Design the shaft between a hollow-shaft gearbox and the toothed pulley that pulls a carriage along a beam. Datum: the gearbox's mounting face. On one side the hollow shaft is 120 mm deep, with a 25 mm bore and a DIN 6885 keyway. On the other side is a 12.7 mm mounting plate with a 36 mm hole. The pulley begins at 15 mm and is 40 mm long, also with a 25 mm keyed bore, and has no other bearing. Its own M8 set screw, opposite the key, bears on your shaft and keeps it from sliding off. An M10 screw with a washer on the far end of the hollow shaft pulls your shaft home. Peak torque is 48 Nm, reversing, and the belt pulls sideways with up to 1,500 N at the pulley's middle. 24 a year.

The shaft is turned from C45, 174 mm long and 24.98 mm in diameter at both ends, so it slides into gearbox and pulley by hand.

A 31 mm collar, 15 mm long, does two jobs. It stops against the hollow shaft when the end screw is tightened, and it sets the pulley at its distance. It passes the plate's 36 mm hole with 2.5 mm all round. The inner end is 119 mm long, 1 mm short of the gearbox's depth, so the washer bears on the hollow shaft and the screw really clamps.

The belt acts 35 mm from the gearbox: 1,500 N gives 52 Nm and 34 MPa in bending, or about 44 MPa with the torque. Each end has a closed seat for an 8 x 7 x 28 key. At 48 Nm the key presses on the hub with about 64 MPa.

CAD program (CadQuery, mm):

```python
"""Travel shaft."""

import cadquery as cq

KEYS = {14: (5, 5, 20, 3), 25: (8, 7, 28, 4), 35: (10, 8, 70, 5)}  # DIN 6885 A: width, height, length, depth in the shaft
SLIP = 0.02
KEY_GRIP = 0.02

SMALL_GEAR = dict(deep=120, bore=25)
STUB_COLLAR = 15
TRAVEL_W = 40


def turned(*points):
    """A turned piece, from the (diameter, z) points of its half section."""
    section = cq.Workplane("XZ").polyline([(d / 2, z) for d, z in points]).close()
    return section.revolve(360, (0, 0, 0), (0, 1, 0))


def keyseat(d, z):
    """The cutter for a closed DIN 6885 keyseat on the +X side of a shaft."""
    width, height, length, depth = KEYS[d]
    seat = cq.Plane(origin=(d / 2 - depth, 0, z), xDir=(0, 0, 1), normal=(1, 0, 0))
    return cq.Workplane(seat).slot2D(length, width - KEY_GRIP).extrude(height)


def stub_shaft(gear, collar, driven, key_at):
    """Goes up into a hollow-shaft gearbox as far as its collar."""
    d, inside = gear["bore"] - SLIP, gear["deep"] - 1
    rim, end = gear["bore"] + 6, -collar - driven
    return (
        turned((0, end), (d - 2, end), (d, end + 1), (d, -collar), (rim, -collar), (rim, 0), (d, 0), (d, inside - 1), (d - 2, inside), (0, inside))
        .faces(">Z")
        .workplane(origin=(0, 0, inside))
        .hole(10, 24)
        .cut(keyseat(gear["bore"], inside / 2))
        .cut(keyseat(gear["bore"], -collar - key_at))
    )


TRAVEL_STUB = (SMALL_GEAR, STUB_COLLAR, TRAVEL_W, TRAVEL_W / 2)

result = stub_shaft(*TRAVEL_STUB)
```
